Each rotor of a mapping drone has two folding blades; this one turns anticlockwise seen from above. It pivots on an 8 mm steel sleeve 21 mm from the shaft, in a gap that leaves 6 mm between plastic washers of 18 mm, and the metal that supports it ends 29 mm from the shaft. The next rotor's axis is 578 mm away, so the tip must stay within a radius of 289 mm. At 4,500 rpm the blade has to lift 25 N; most flying is at 3,000 rpm and 11 N, where low power matters most. For transport it swings 90 degrees by hand. Rain and grit are to be expected. Make 1,200 a year.

Twist, taper and an aerofoil in one piece call for moulding. Glass-filled nylon is tough enough for knocks, and gating at the root lays the fibres along the blade.

The tip reaches 282 mm, close to the limit, because a larger disc needs less power for the same lift. The pitch falls from 22 degrees at 63 mm radius to 9 degrees at 255 mm, since the outer part moves faster. Seen from above, the blade is about 47 mm wide at its widest. The tip is swept back and turned down.

The eye is 22 mm across and 6 mm thick with an 8.2 mm bore. A blade of about 34 g, centred 119 mm out, pulls 900 N at 4,500 rpm: 11 MPa across the eye's (22 - 8.2) x 6 mm.

Bending is harsher. With the lift acting near 200 mm radius, the root where the support ends sees 25 x 170 = 4,250 N mm, about 50 MPa. It is therefore kept 5.6 mm thick and nearly rectangular. It still needs a fatigue test, with the nylon moist.

CAD program (FreeCAD, mm):

```python
"""Anticlockwise blade. The origin is the middle of its eye, on the pivot 21 mm from the shaft; x points to the tip and z up."""

import math
import FreeCAD as App
import Part
from FreeCAD import Vector

PIVOT_R = 21
BLADE_T = 6
BLADE_R = 11
BLADE_BORE = 8.2
TRAILING_T = 0.8
BLADE_ROWS = [  # radius, leading edge, trailing edge, thickness, pitch angle, droop, how far the section has become an aerofoil
    (21, 10, -10, 5.6, 0, 0, 0), (30, 10, -11.5, 5.6, 0, 0, 0), (39, 10, -15.5, 5.4, 6, 0, 0.3), (49, 10.5, -23, 5, 16, 0, 0.7), (63, 11, -31, 4.5, 22, 0, 1),
    (84, 12, -35, 4.1, 20, 0, 1), (110, 12, -35, 3.8, 17, 0, 1), (140, 12, -29, 3.4, 14, -0.5, 1), (175, 12, -23, 3.1, 12, -1, 1), (210, 11, -19, 2.7, 10.5, -1.5, 1),
    (238, 10, -17, 2.4, 9.5, -2, 1), (255, 9, -16, 2.2, 9, -2.5, 1), (266, 6, -16, 2, 8.5, -2, 1), (273, -1, -17, 1.7, 8, 0, 1), (278, -8, -19, 1.4, 7.5, 3, 1), (281, -14, -21, 1.2, 7, 6, 1)]
CAMBER = 0.035


def blade_points(row, side):
    """Points from the leading to the trailing edge of the upper face (1), the lower face (-1) or the camber line (0)."""
    radius, lead, trail, thick, pitch, droop, foil = row
    points = []
    for k in range(9):
        t = (1 - math.cos(math.pi * k / 8)) / 2
        aerofoil, slab = 2.6 * math.sqrt(t) * (1 - t), (1 - abs(2 * t - 1) ** 4) ** 0.5
        half = (foil * aerofoil + (1 - foil) * slab) * (thick - TRAILING_T / 2) / 2 + TRAILING_T * math.sqrt(t) / 2 * (0.6 + 0.4 * t)
        y = lead + (trail - lead) * t
        points.append(Vector(radius - PIVOT_R, y, y * math.tan(math.radians(pitch)) - droop + 4 * foil * CAMBER * (lead - trail) * t * (1 - t) + side * half))
    return points


def blade():
    sections = []
    for row in BLADE_ROWS:
        rim = blade_points(row, 1)[::-1] + blade_points(row, -1)[1:]
        curve = Part.BSplineCurve()
        curve.interpolate(Points=rim, Parameters=[float(i) for i in range(len(rim))])
        sections.append(Part.Wire([curve.toShape(), Part.LineSegment(rim[-1], rim[0]).toShape()]))
    wing = Part.makeLoft(sections, True, False, False, 8)  # solid, not ruled, not closed, degree up to 8
    eye = Part.makeCylinder(BLADE_R, BLADE_T, Vector(0, 0, -BLADE_T / 2))
    bore = Part.makeCylinder(BLADE_BORE / 2, 2 * BLADE_T, Vector(0, 0, -BLADE_T))
    return wing.fuse(eye).removeSplitter().cut(bore).removeSplitter()


part = blade()
hand = 1

result = part if hand > 0 else part.mirror(Vector(0, 0, 0), Vector(0, 1, 0))
Part.show(result)
```
